In each side of a pallet truck's head a shelf holds a castor below and equipment above. Take as datum the corner between the rear wall and an upright bulkhead; the shelf joins both, and also a post whose inner face is 126 mm out and whose front is 38 mm ahead of the wall. The castor's swivel axis is 76 mm out and 108 mm ahead, with four M8 screws on 84 x 60 mm, and may push up with 3 kN. On the left side a 5.5 kg power pack stands above, 92 mm out and 124 mm ahead, on M6 at 94 x 104 mm. On the right are two contactors, 91 mm out and 93 and 151 mm ahead, with M4 screws 56 mm apart across, and a terminal block 188 mm ahead, with screws 68 mm apart. Cables rise close to the wall. The skirt is 155.5 mm out. The yearly need is 400.

Left and right differ only in what stands on top, so one plate with both hole patterns serves both sides, turned over. The closest holes, one for the castor and one for the power pack, still have more than 5 mm of steel between them.

It is 8 mm S355, laser-cut and tapped. The six M4 holes are drilled, as their 3.3 mm cores are less than half the plate's thickness, too small for the laser to cut cleanly. Eight millimetres give the castor's M8 screws one diameter of thread, so nothing has to be held from above. Three edges are welded, to wall, bulkhead and post, which carries the castor's 3 kN into upright plates close to its axis.

The plate reaches 152 mm out, 3.5 mm short of the skirt, and steps in to fit round the post. Beside the wall a 100 x 38 mm window with 8 mm corners passes the cables. The nearest cable runs only 1.5 mm from the cut edge, and on bare steel it would chafe through as the truck shakes. So the window is lined with grommet edging for 8 mm plate, after painting and before the cables go in. The edging is 1 mm thick inside the window, which leaves that cable 0.5 mm; when it swings further, it touches smooth plastic.

The part in build123d (millimetres):

```python
"""Castor shelf, drawn as it lies on the right: x runs outward, -y is ahead, z = 0 is the underside.

The corner between rear wall and bulkhead is at x = 164, y = 38. The power pack stands on the left, so its x changes sign here.
"""

from build123d import *

SIDE_END_Y = -2
WALL_Y = 38
WALL_HALF = 300
PLATE_T = 8
BULKHEAD_X = 156
BAY_X = BULKHEAD_X + PLATE_T
POST_T = 10
SHELF_X = 316
SHELF_Y = -165
SHELF_SLOT = (222, 11, 100, 38)
CASTOR_X = 240
CASTOR_Y = -70
CASTOR_SCREWS = (84, 60)
CONTACTOR_X, CONTACTOR_Y, CONTACTOR_SCREWS = 255, (-55, -113), (56, 0)
BUSBAR_Y, BUSBAR_SCREWS = -150, (68, 0)
PACK_X = -256
PACK_Y = -86
PACK_SCREWS = (94, 104)


def grid(size, at=(0, 0)):
    """The corners of a rectangle of holes; a size of 0 gives a pair."""
    return [(at[0] + x, at[1] + y) for x in sorted({-size[0] / 2, size[0] / 2}) for y in sorted({-size[1] / 2, size[1] / 2})]


def on(place, spots, z=0):
    return [place * Pos(x, y, z) for x, y in spots]


def holes(places, d, depth=None):
    with Locations(*places):
        Hole(d / 2, depth)


def window(x, y, w, h, r):
    with Locations((x, y)):
        RectangleRounded(w, h, r, mode=Mode.SUBTRACT)


def outline(points, r=0):
    """A closed outline; its corners are rounded to r."""
    with BuildSketch() as sketch:
        with BuildLine():
            FilletPolyline(*points, radius=r, close=True) if r else Polyline(*points, close=True)
        make_face()
    return sketch.sketch if sketch.face().normal_at().Z > 0 else outline(points[::-1], r)


FLAT = Location()
CONTACTOR_HOLES = [p for y in CONTACTOR_Y for p in grid(CONTACTOR_SCREWS, (CONTACTOR_X, y))]

post_x = WALL_HALF - POST_T
with BuildPart() as part:
    with BuildSketch():
        add(outline([(BAY_X, SHELF_Y), (SHELF_X, SHELF_Y), (SHELF_X, SIDE_END_Y - 2), (post_x, SIDE_END_Y - 2), (post_x, WALL_Y), (BAY_X, WALL_Y)]))
        window(*SHELF_SLOT, 8)  # for the cables; lined with 1 mm grommet edging after painting
    extrude(amount=PLATE_T)
    holes(on(FLAT, grid(CASTOR_SCREWS, (CASTOR_X, CASTOR_Y))), 8)
    holes(on(FLAT, grid(PACK_SCREWS, (-PACK_X, PACK_Y))), 6)
    holes(on(FLAT, CONTACTOR_HOLES + grid(BUSBAR_SCREWS, (CONTACTOR_X, BUSBAR_Y))), 4)

result = part.part
```
